A robot's elbow swings on the upper arm and carries two drives; 1,000 a year. Origin: on the forearm's roll axis X, 185 mm above the swing axis, which is parallel to Y.

- Swing reducer: seat y −95, pilot 132, sixteen M6 on 147.
- Its motor: seat y −3, pilot 95, four M8 on 130, reaching y 197 and withdrawn that way. Grease fills the space between.
- Roll reducer: flange 147 on x 180, body 115, 32.5 deep, twelve M5 on 132.
- Roll motor's plate: seat x 122, M5 at y ±46, z ±15, fitted from behind.
- Cable gland: seat y −130 at x 48, z 19, opening 72, four M5 on 88.
- Stop post, 19 square, along X from (122, −81, −197): 7.5 kN sideways.
- Buffer post, which stops the swing at its other end, 22 round, along Y from (−58, −69.5, −87): 9.2 kN sideways.
- Peak swing torque 1,029 N m.
- Light, since the shoulder lifts it.

The housing is a closed hollow with seats on several sides, and it must be light. That suits a sand casting in aluminium A356, heat-treated to T6, with one core for the inside. Along the roll axis the sides are about 6 mm thick, and the drum round the swing drive has at least 7 mm, but for about 5 mm where the spot-face of the buffer post cuts into it.

A cast wall, 11 mm thick after machining, crosses the drum. It carries the motor and closes the grease room, and both pilots have a step for an O-ring. Both seats are bored in one set-up, so that motor and reducer run true.

The rear is open, and the roll motor's plate goes in there. The roll reducer's flange is sunk 20 mm into the nose.

The stop post stands in a slot 16 mm deep, in a rib on the drum. The slot's flank takes the side force, on average 7,500 / (19 × 16) = 25 MPa. An M10 screw presses the post's foot on the slot's floor, against tilting. The buffer post stands in a round bore 22 mm deep, whose wall takes on average 9,200 / (22 × 22) = 19 MPa; an M8 screw presses its foot down in the same way.

The model, in build123d:

```python
"""Elbow housing."""

import functools
import math
from collections import namedtuple
from build123d import *

UP, DOWN, AHEAD, BEHIND, NEAR, FAR = (0, 0, 1), (0, 0, -1), (1, 0, 0), (-1, 0, 0), (0, -1, 0), (0, 1, 0)


def facing(origin, way):
    """The plane through origin that looks along way."""
    return Plane(origin, x_dir=FAR if way[0] else AHEAD, z_dir=way)


def polar(radius, *angles):
    return [(radius * math.cos(math.radians(a)), radius * math.sin(math.radians(a))) for a in angles]


def circle_of(count, diameter, start=0.0):
    return polar(diameter / 2, *(start + 360 * k / count for k in range(count)))


def corners(u, v):
    return [(-u, -v), (u, -v), (u, v), (-u, v)]


SHOULDER_X, SHOULDER_Z = 170, 495
ARM_LENGTH = 730
ELBOW_OFFSET = 185
DRAFT = math.tan(math.radians(1.5))
STOCK = 3  # left on cast faces that are machined
RAISED_SEAT = 46  # the spot-face on a cast boss
PITCH = {3: 0.5, 4: 0.7, 5: 0.8, 6: 1.0, 8: 1.25, 10: 1.5, 12: 1.75, 14: 2.0, 16: 2.0}
CLEAR = {3: 3.4, 4: 4.5, 5: 5.5, 6: 6.6, 8: 9, 10: 11, 12: 13.5, 14: 15.5, 16: 18}
GROOVE_W = 2.8
GROOVE_H = 1.6
THIN = 1.9
PLATE = 4.76
TAPPED_PLATE = 6.35
COVER_WALL = 3
FOAM_GAP = 1
RUBBER_GAP = 0.85
Servo = namedtuple("Servo", "frame corner pilot pilot_h pcd screw flange shaft shaft_l key key_l stator brake encoder")
J3_SERVO = Servo(110, 146, 95, 5, 130, 8, 12, 19, 55, 6, 32, 125, 42, 33)
Cycloidal = namedtuple("Cycloidal", "od flange front pilot pilot_h output output_z cranks sun planet")
J3_GEAR = Cycloidal(159, 16, 23, 132, 16, 114, 33, 2, 17.5, 52.5)
MOTOR_BACK = 92  # from a J2 or J3 reducer's seat to its motor's
Wave = namedtuple("Wave", "od flange pcd screw body depth output output_z output_pcd bore shaft hub hub_z hub_pcd hub_screw")
J4_GEAR = Wave(147, 11, 132, 5, 115, 32.5, 97, 25, 72, 36, 44, 54, -39.5, 45, 4)
PULLEY_FACE = 11
PULLEY_SEAT = 6
BELT_AHEAD, BELT_BEHIND = 24, PULLEY_SEAT - PULLEY_FACE / 2  # to the middle of a belt from its motor's face, and from its reducer's hub
BASE_H = 199
SEAT_Y = -95
J2_SEAT = facing((SHOULDER_X, SEAT_Y, SHOULDER_Z), NEAR)
J2_DRUM = [(110, SEAT_Y), (112.5, 0), (108, 208)]  # radius, y
J3_DRUM = [(99, SEAT_Y), (103, 0), (101, 88), (97, 93), (94.5, 205)]
GLAND_FLANGE = 102
GLAND_WAY = 72
STOP, STOP_R, STOP_PAD, STOP_Y, OVERRUN = (42, 30, 25), 122, 62, SEAT_Y + 14, 3  # those of J2 and J3 lie so many degrees past the range
POST, POST_SUNK, STOP_WASHER = 19.05, 16, (10.5, 25, 4)  # the square post inside a block
BUFFER = (42, 25)
BUFFER_Y = -69.5
BUFFER_POST = 22
BUFFER_SUNK = 22
Swing = namedtuple("Swing", "range rim block shift side span lug buffer")
J2_SWING, J3_SWING = Swing((-65, 140), J2_DRUM[0][0], -30, 0, 1, 29, 27.5, 132), Swing((-110, 75), J3_DRUM[0][0], 0, -12, -1, 38, 13, 114)
J1_STOP = Plane((-187, 0, BASE_H), FAR, UP)
J2_STOP = Plane(Pos(SHOULDER_X, STOP_Y, SHOULDER_Z) * Rot(0, 90 - J2_SWING.block, 0) * Pos(0, 0, STOP_R))


def buffer_face(seat, swing):
    turned = swing.range[1] - swing.range[0] + 2 * OVERRUN + swing.span + math.degrees(math.asin(BUFFER[0] / 2 / swing.buffer))
    return facing(seat.offset(SEAT_Y - BUFFER_Y).from_local_coords(polar(swing.buffer, swing.block + swing.side * turned)[0]), NEAR)


J2_BUFFER = buffer_face(J2_SEAT, J2_SWING)
ARM_IN = -98
HUB_R = (118, 98)
ZERO_LUG = facing((0, ARM_IN, ARM_LENGTH + HUB_R[1] + 4), FAR)
ELBOW_ROWS = [(-118, -84, 88, 79, 3.4, 0), (-92, -130, 95, 81, 3.4, 0), (-50, -200, 101, 82, 3.4, 0), (20, -215, 105, 82, 3.3, 0), (80, -200, 106, 82, 3.1, 0),
              (114, -158, 105, 81.5, 2.9, 0), (140, -112, 103, 80.5, 2.6, 0), (166, -87, 95, 79, 2.2, 0), (188, -79, 82, 78.2, 2, 0), (200, -78, 78, 78, 2, 0)]
ELBOW_ROOM = [(-106, -88, 84, 73, 3.4, 0), (-86, -130, 89, 75, 3.4, 0), (-46, -194, 95, 76, 3.4, 0), (20, -205, 99, 76, 3.3, 0), (75, -194, 100, 76, 3.1, 0),
              (108, -154, 99, 75.5, 2.9, 0), (135, -108, 97, 74.5, 2.6, 0), (161, -82, 90, 73, 2.2, 0)]
ELBOW_REAR, ELBOW_NOSE = facing((ELBOW_ROWS[0][0], 0, 0), BEHIND), facing((ELBOW_ROWS[-1][0], 0, 0), AHEAD)
J3_SEAT = facing((0, SEAT_Y, -ELBOW_OFFSET), NEAR)
ELBOW_GLAND = facing((48, -130, 19), NEAR)
J3_STOP, J3_BUFFER = Plane((STOP_R, STOP_Y, J3_SWING.shift - ELBOW_OFFSET), DOWN, AHEAD), buffer_face(J3_SEAT, J3_SWING)
HOSE_PADS = [Plane((42, 0, 113), BEHIND, UP), Plane((140, 0, 109), AHEAD, UP)]
DRUM_ANGLE = Plane((0, SEAT_Y + MOTOR_BACK, 63.5 - ELBOW_OFFSET), UP, FAR)  # carries the J3 leads above their motor
J4_SEAT = facing((180, 0, 0), AHEAD)
J4_MOTOR_X = J4_SEAT.origin.X + J4_GEAR.hub_z - BELT_BEHIND - BELT_AHEAD
J4_PLATE_TOP, J4_WINDOW, WINDOW = 95, facing((138, 82, 45), FAR), (32, 1.5, 10)  # the belt is guided, gauged and inspected through an M32 x 1.5 window
ZERO_KEY, ZERO_PIN = (28, 8, 6), 6
J4_ZERO = 81
J3_ZERO = facing((0, SEAT_Y, ZERO_LUG.origin.Z - ARM_LENGTH - ELBOW_OFFSET), NEAR)
Screws = namedtuple("Screws", "size length grip face spots kind", defaults=["ISO4762"])
J3_CASE = Screws(6, 30, J3_GEAR.flange, J3_SEAT, circle_of(16, 147, 11.25))
J3_FILL = facing((-99, -45, -ELBOW_OFFSET), BEHIND)
J3_MOTOR_SCREWS = Screws(8, 25, J3_SERVO.flange, facing(J3_SEAT.offset(-MOTOR_BACK).origin, FAR), circle_of(4, J3_SERVO.pcd, 45))
J3_CAP_SCREWS = Screws(5, 12, COVER_WALL + FOAM_GAP, facing((0, J3_DRUM[-1][1], -ELBOW_OFFSET), FAR), polar(J3_DRUM[-1][0] - 7, 45, 135, 225, 315))
ELBOW_COVER_SCREWS = Screws(4, 12, COVER_WALL + FOAM_GAP, ELBOW_REAR, [(-52, -70), (52, -70), (52, 66), (-52, 66)])
ELBOW_GLAND_SCREWS = Screws(5, 14, PLATE + RUBBER_GAP, ELBOW_GLAND, circle_of(4, 88), "ISO7380")
STOP_SCREWS = [Screws(10, 60, POST_SUNK + STOP[2] + STOP_WASHER[2], face.offset(-POST_SUNK), [(0, 0)]) for face in (J1_STOP, J2_STOP, J3_STOP)]
BUFFER_SCREWS = [Screws(8, 50, 38, face.offset(-BUFFER_SUNK), [(0, 0)]) for face in (J2_BUFFER, J3_BUFFER)]
TIE_SPOTS = [(0, -15), (0, 15)]
TIE_FOOT = 42
TIE_SCREWS = Screws(4, 10, THIN, Plane.XY, TIE_SPOTS, "ISO7380")
DRUM_ANGLE_SCREWS = TIE_SCREWS._replace(face=DRUM_ANGLE, spots=[(0, -7), (0, 7)])
J4_CASE = Screws(J4_GEAR.screw, 20, J4_GEAR.flange, J4_SEAT, circle_of(12, J4_GEAR.pcd, 15))
J4_PLATE_SCREWS = Screws(5, 16, TAPPED_PLATE, facing((J4_MOTOR_X + TAPPED_PLATE, 0, 0), BEHIND), corners(46, 15))
JACK_SCREW = Screws(4, 14, 8.5, facing((J4_MOTOR_X + TAPPED_PLATE / 2, 0, J4_PLATE_TOP), UP), [(0, 0)])  # draws the J4 belt tight from outside


def eased(profile):
    """A profile whose points (r, z, chamfer) have become two."""
    points = []
    for before, point, after in zip(profile[-1:] + profile, profile, profile[1:] + profile[:1]):
        for other in (before, after) if len(point) == 3 else ():
            share = point[2] / math.dist(point[:2], other[:2])
            points.append((point[0] + (other[0] - point[0]) * share, point[1] + (other[1] - point[1]) * share))
        points += [point] * (len(point) == 2)
    return points


def spun(profile):
    """The solid of a half section (r, z) about Z."""
    with BuildPart() as solid:
        with BuildSketch(Plane.XZ):
            Polygon(*eased(profile), align=None)
        revolve(axis=Axis.Z)
    return solid.part


def turn(profile, face=Plane.XY, spots=((0, 0),), mode=Mode.ADD):
    solid = spun(profile)
    add([face.location * Pos(*spot) * solid for spot in spots], mode=mode)


def boss(face, d, low, high, spots=((0, 0),), mode=Mode.ADD):
    turn([(0, low), (d / 2, low), (d / 2, high), (0, high)], face, spots, mode)


def bore(face, d, depth, lead=0.0, spots=((0, 0),), above=0.0):
    """A flat-bottomed seat. One with a lead-in is a fit."""
    mouth = [(d / 2, -lead), (d / 2 + lead, 0)] if lead else [(d / 2, above)]
    turn([(0, -depth), (d / 2, -depth), *mouth, (0, above)], face, spots, Mode.SUBTRACT)


def drill(face, spots, d, depth):
    turn([(0, -depth - 0.18 * d), (d / 2, -depth), (d / 2, 0), (0, 0)], face, spots, Mode.SUBTRACT)


def ream(face, spots, d, depth):
    """A dowel hole, H7, in a pilot hole that runs a little deeper."""
    pilot = d / 2 - 0.1
    turn([(0, -depth - 1 - 0.36 * pilot), (pilot, -depth - 1), (pilot, -depth), (d / 2, -depth), (d / 2, -0.3), (d / 2 + 0.3, 0), (0, 0)], face, spots, Mode.SUBTRACT)


def tap(screws, depth=None, pitch=None):
    """Threads for these screws, two pitches past their tips, in holes two pitches deeper still."""
    pitch = pitch or PITCH[screws.size]
    depth, core = depth or screws.length - screws.grip + 2 * pitch, round(screws.size - pitch + 0.01, 1) / 2
    floor = depth + 2 * pitch
    turn([(0, -floor - 0.36 * core), (core, -floor), (core, -depth), (screws.size / 2, -depth), (screws.size / 2, 0), (0, 0)], screws.face, screws.spots, Mode.SUBTRACT)


def slab(face, size, radius, low, high, mode=Mode.ADD):
    with BuildSketch(face.offset(low)) as outline:
        RectangleRounded(*size, radius)
    extrude(outline.sketch, amount=high - low, dir=face.z_dir, mode=mode)


def pocket(face, size, radius, depth, above=0.0):
    """A milled rectangle with the cutter's corners."""
    slab(face, size, radius, -depth, above, Mode.SUBTRACT)


def sealed_seat(face, d, depth):
    """A pilot bore with a step for an O-ring round its mouth."""
    bore(face, d + 2 * GROOVE_W, GROOVE_H)
    bore(face.offset(-GROOVE_H), d, depth - GROOVE_H, 0.3)


def grease_port(face, depth):
    """For a DIN 908 plug, M10 x 1."""
    bore(face, 16, 0, above=5)
    tap(Screws(10, 8, 0, face, [(0, 0)]), depth, 1.0)


def stop_seat(screws):
    """A flat for the block, and a slot whose flanks take the blow on the post."""
    face = screws.face.offset(POST_SUNK)
    pocket(face, (STOP_PAD + 12, STOP[1] + 8), 8, 0, 6)
    pocket(face, (POST + 0.1, POST + 9), 4, POST_SUNK)
    tap(screws)


def raised_seat(face):
    """On the skin, with stock for its spot-face."""
    turn([(0, 2), (RAISED_SEAT / 2 - 2, 2), (RAISED_SEAT / 2, -26), (0, -26)], face)


def buffer_boss(face):
    """Keeps the core away from a buffer's seat."""
    turn([(0, 20), (RAISED_SEAT / 2 + 6, 20), (RAISED_SEAT / 2 + 5, -6), (BUFFER_POST / 2 + 8, -10), (BUFFER_POST / 2 + 7, -BUFFER_SUNK - 4), (9, -BUFFER_SUNK - 12), (8, -BUFFER_SUNK - 23), (0, -BUFFER_SUNK - 23)], face, mode=Mode.SUBTRACT)


def buffer_seat(screws):
    face = screws.face.offset(BUFFER_SUNK)
    bore(face, RAISED_SEAT, 0, above=BUFFER_Y - SEAT_Y + 1)
    bore(face, BUFFER_POST, BUFFER_SUNK)
    tap(screws)


def zero_slot(face, depth=ZERO_KEY[2]):
    pocket(face, ZERO_KEY[:2], 3.3, depth)


def seams(part):
    """The edges that the last feature made with the body."""
    return new_edges(part.obj_before, *part.to_combine, combined=part.part)


def blend(part, radius):
    fillet(seams(part), radius)


def superellipse(angle, fullness):
    c, s = math.cos(angle), math.sin(angle)
    r = (abs(c) ** fullness + abs(s) ** fullness) ** (-1 / fullness)
    return r * c, r * s


def section_at(x, low, high, half, fullness, widest):
    """An outline across X, the same on both sides of the parting y = 0, and with draft away from it."""
    lean, edges = DRAFT * half * min(fullness - 2, 1), []
    for side in (1, -1):
        points = [Vector(x, side * half * s, widest + c * ((high - widest if c > 0 else widest - low) - lean * s)) for c, s in (superellipse(math.pi * k / 16, fullness) for k in range(17))]
        ways = [Vector(0, way * side * half, -lean) * (math.pi / 16) for way in (1, -1)]
        edges.append(Edge.make_spline(points, ways, parameters=list(range(17)), scale=False))
    return Wire(edges)


def flowing(rows, at=Plane.XY, count=22):
    """A smooth solid along X. Its sections stand at even steps on curves that pass through the rows without overshooting."""
    steps = [math.hypot(b[0] - a[0], max(abs(v - u) for u, v in zip(a[1:4], b[1:4]))) for a, b in zip(rows, rows[1:])]
    rates = [[(v - u) / h for u, v in zip(a, b)] for a, b, h in zip(rows, rows[1:], steps)]
    slopes = [rates[0], *([2 * p * q / (p + q) if p * q > 0 else 0 for p, q in zip(a, b)] for a, b in zip(rates, rates[1:])), rates[-1]]
    sections = []
    for i in range(count):
        s, k = i * sum(steps) / (count - 1), 0
        while k < len(steps) - 1 and s > steps[k]:
            s, k = s - steps[k], k + 1
        t, h = s / steps[k], steps[k]
        row = [(1 + 2 * t) * (1 - t) ** 2 * a + t * (1 - t) ** 2 * h * p + t * t * (3 - 2 * t) * b + t * t * (t - 1) * h * q for a, b, p, q in zip(rows[k], rows[k + 1], slopes[k], slopes[k + 1])]
        sections.append(at * section_at(*row))
    return Solid.make_loft(sections)


def layered(outline, layers, face=Plane.XY, ruled=True):
    """A solid through layers (height, inset) of an outline."""
    return Solid.make_loft([face.offset(height) * outline(inset) for height, inset in layers], ruled)


def oblong(length, width, radius):
    def outline(inset):
        with BuildSketch() as shape:
            RectangleRounded(length - 2 * inset, width - 2 * inset, max(radius - inset, 1))
        return shape.wire()
    return outline


def drum(seat, outline):
    turn([(0, 0), *((r, SEAT_Y - y) for r, y in outline), (0, SEAT_Y - outline[-1][1])], seat)


def stop_pad(face):
    """The rib on a drum that carries a stop block. It runs from the reducer's seat to just past the parting."""
    across = Plane(Vector(face.origin.X, 0, face.origin.Z) - face.z_dir * 20, face.x_dir, NEAR)
    add(layered(oblong(STOP_PAD, 47, 8), [(-22, 20), (0, 0), (-SEAT_Y - 0.5, 2.5)], across))


def drum_room(seat, outline, gear, motor, screws, wall):
    """The gear room and the motor room of a drum, with the wall that carries the motor between them."""
    inner, end, end_r = outline[0][0] - wall, SEAT_Y - outline[-1][1], outline[-1][0]
    pilot, hole, back = gear.pilot / 2 - STOCK, motor.pilot / 2 - STOCK, -MOTOR_BACK - STOCK
    with BuildPart() as room:
        turn([(0, 10), (pilot, 10), (pilot, -24), (inner, -27, 4), (inner, back + 14, 4), (hole, back + 14), (hole, back), (end_r - wall + 2, back, 4),
              (end_r - wall, end + 22), (end_r - 13, end + 15), (end_r - 13, end - 10), (0, end - 10)], seat)
        boss(screws.face, 22, -24, 0, screws.spots, Mode.SUBTRACT)
    return room.part


def drum_seats(gear, case, motor, screws, cap, stop, buffer):
    sealed_seat(case.face, gear.pilot, 28)
    tap(case)
    bore(screws.face, motor.corner + 4, 0, above=STOCK + 1)
    sealed_seat(screws.face, motor.pilot, 13)
    tap(screws)
    tap(cap)
    stop_seat(stop)
    buffer_seat(buffer)


@functools.cache
def elbow_skin():
    with BuildPart() as skin:
        add(flowing(ELBOW_ROWS, count=28))
        turn([(0, 0), (GLAND_FLANGE / 2 + 3, 0), (GLAND_FLANGE / 2 + 25, -110), (0, -110)], ELBOW_GLAND)
        blend(skin, 35)
        drum(J3_SEAT, J3_DRUM)
        blend(skin, 12)
        stop_pad(J3_STOP)
        turn([(0, 0), (10, 0), (11, -22), (0, -22)], J3_ZERO)
        raised_seat(J3_BUFFER)
        raised_seat(J4_WINDOW)
        for pad in HOSE_PADS:
            add(layered(oblong(30, 34, 5), [(-TIE_FOOT / 2 - 3, 1), (0, 0), (TIE_FOOT / 2 + 3, 1)], facing(pad.origin - (0, 0, 14), NEAR)))
    return skin.part


def elbow_end(inset):
    x, low, high, half, fullness, widest = ELBOW_ROWS[0]
    return ELBOW_REAR.to_local_coords(section_at(x, low + inset, high - inset, half - inset, fullness, widest))


@functools.cache
def elbow_room():
    with BuildPart() as room:
        add(flowing(ELBOW_ROOM))
        boss(J3_SEAT, 2 * J3_DRUM[0][0], -MOTOR_BACK - STOCK, 10, mode=Mode.SUBTRACT)
        add(layered(elbow_end, [(-20, 8), (10, 8)], ELBOW_REAR))
        boss(ELBOW_REAR, 16, -22, 11, ELBOW_COVER_SCREWS.spots, Mode.SUBTRACT)
        turn([(0, 10), (GLAND_WAY / 2, 10), (GLAND_WAY / 2, -15), (GLAND_FLANGE / 2 - 2, -22), (GLAND_FLANGE / 2 + 6, -95), (0, -95)], ELBOW_GLAND)
        for side in (-1, 1):  # pads for the J4 motor plate
            slab(facing(J4_PLATE_SCREWS.face.origin + (0, side * 64, 0), BEHIND), (50, 46), 6, -40, STOCK, Mode.SUBTRACT)
        body, mouth = J4_GEAR.body / 2 - STOCK, J4_GEAR.od / 2 + 1 - STOCK
        turn([(0, 2 - J4_GEAR.depth), (body, 2 - J4_GEAR.depth), (body, STOCK), (mouth, STOCK), (mouth, 36), (0, 36)], J4_SEAT)
        add(drum_room(J3_SEAT, J3_DRUM, J3_GEAR, J3_SERVO, J3_MOTOR_SCREWS, 7))
        buffer_boss(J3_BUFFER)
        slab(DRUM_ANGLE, (14, 28), 6, -17, 0, Mode.SUBTRACT)  # keeps its threads out of the grease room
    return room.part


with BuildPart() as elbow:
    add(elbow_skin())
    add(elbow_room(), mode=Mode.SUBTRACT)
    drum_seats(J3_GEAR, J3_CASE, J3_SERVO, J3_MOTOR_SCREWS, J3_CAP_SCREWS, STOP_SCREWS[2], BUFFER_SCREWS[1])
    ream(J3_ZERO, [(0, 0)], ZERO_PIN, 10)
    zero_slot(facing(ELBOW_NOSE.origin + (0, J4_ZERO, 0), AHEAD))
    bore(ELBOW_NOSE, J4_GEAR.od + 1, ELBOW_NOSE.origin.X - J4_SEAT.origin.X)
    bore(J4_SEAT, J4_GEAR.body, J4_GEAR.depth + 0.5, 0.5)
    for side in (-1, 1):
        pocket(facing(J4_PLATE_SCREWS.face.origin + (0, side * 42, 0), BEHIND), (28, 56), 8, 0, STOCK + 1)
    for pad in HOSE_PADS:
        pocket(pad, (40, 60), 8, 0, 5)
        tap(TIE_SCREWS._replace(face=pad))
    grease_port(J3_FILL, 11)
    bore(J4_WINDOW, RAISED_SEAT, 0, above=STOCK)
    tap(Screws(WINDOW[0], WINDOW[2], 0, J4_WINDOW, [(0, 0)]), 19, WINDOW[1])
    jack = JACK_SCREW.face.offset(JACK_SCREW.grip)
    bore(jack, 10, 0, above=STOCK)
    drill(jack, JACK_SCREW.spots, CLEAR[JACK_SCREW.size], JACK_SCREW.grip)
    for screws in (J4_CASE, J4_PLATE_SCREWS, ELBOW_COVER_SCREWS, ELBOW_GLAND_SCREWS, DRUM_ANGLE_SCREWS):
        tap(screws)

result = elbow.part
```
